A small gear keeps the two jaws of an air gripper in step. It turns on a fixed 7.97 mm bronze journal, between two toothed rods whose pitch lines lie 8.8 mm either side of its axis. Their teeth are module 0.8 at 20 degrees.

The chamber is 20 mm across and leaves 5.8 mm of length. The gear swings 91 degrees back and forth, nearly idle in normal use. If one jaw is blocked, each rod loads it with 241 N. It is put in after the rods, sliding endways between them, and is greased once for life. The need is 500 a year.

The pitch lines and module fix 22 teeth. The number is even, so both rods find the same tooth position half a turn apart. The tips measure 19.2 mm and clear the chamber.

A face of 5.6 mm leaves 0.1 mm at each end. At 241 N the tooth root sees 241 / (5.6 x 0.8 x 0.33) = 163 MPa. The flanks are pressed harder, so the steel is 16MnCr5, hobbed and case hardened. The 8 mm bore is ground afterwards, because hardening moves it.

The teeth are thinned for 0.06 mm backlash. Chamfers of 0.5 mm on their ends let the gear slide into both rods at once.

CAD program (CadQuery, mm):

```python
"""Pinion."""

import math
import cadquery as cq

LEAD = 0.3  # lead-in of small seats
MODULE, TEETH, PRESSURE_ANGLE, BACKLASH = 0.8, 22, 20, 0.06
PITCH_R, TOOTH_PITCH = MODULE * TEETH / 2, MODULE * math.pi
PINION_W = 5.6
PINION_LEAD = 0.5
JOURNAL = 8

alpha = math.radians(PRESSURE_ANGLE)
base, root, tip = PITCH_R * math.cos(alpha), PITCH_R - 1.25 * MODULE, PITCH_R + MODULE
half = (TOOTH_PITCH / 2 - BACKLASH) / (2 * PITCH_R) + math.tan(alpha) - alpha  # half a tooth's angle on the base circle
rolls = [math.sqrt((tip / base) ** 2 - 1) * k / 6 for k in range(7)]
flank = [(base * math.hypot(1, t), half - t + math.atan(t)) for t in rolls]
lower, upper = ([(r * math.cos(a), s * r * math.sin(a)) for r, a in flank] for s in (-1, 1))

tooth = (
    cq.Workplane("XY")
    .moveTo(0, 0)
    .lineTo(*lower[0])
    .spline(lower[1:], includeCurrent=True)
    .threePointArc((tip, 0), upper[-1])
    .spline(upper[-2::-1], includeCurrent=True)
    .close()
    .extrude(PINION_W)
)
pinion = cq.Workplane("XY").circle(root).extrude(PINION_W)
for k in range(TEETH):
    pinion = pinion.union(tooth.rotate((0, 0, 0), (0, 0, 1), k * 360 / TEETH))

tip_leads = (
    cq.Workplane("XZ")
    .pushPoints([(tip, 0), (tip, PINION_W)])
    .polygon(4, 2 * PINION_LEAD)
    .revolve(360, (0, 0, 0), (0, 1, 0))
)
pinion = pinion.cut(tip_leads)

bore = cq.Workplane("XY").circle(JOURNAL / 2).extrude(PINION_W)
pinion = pinion.cut(bore).edges(cq.selectors.RadiusNthSelector(0)).chamfer(LEAD)

result = pinion
```
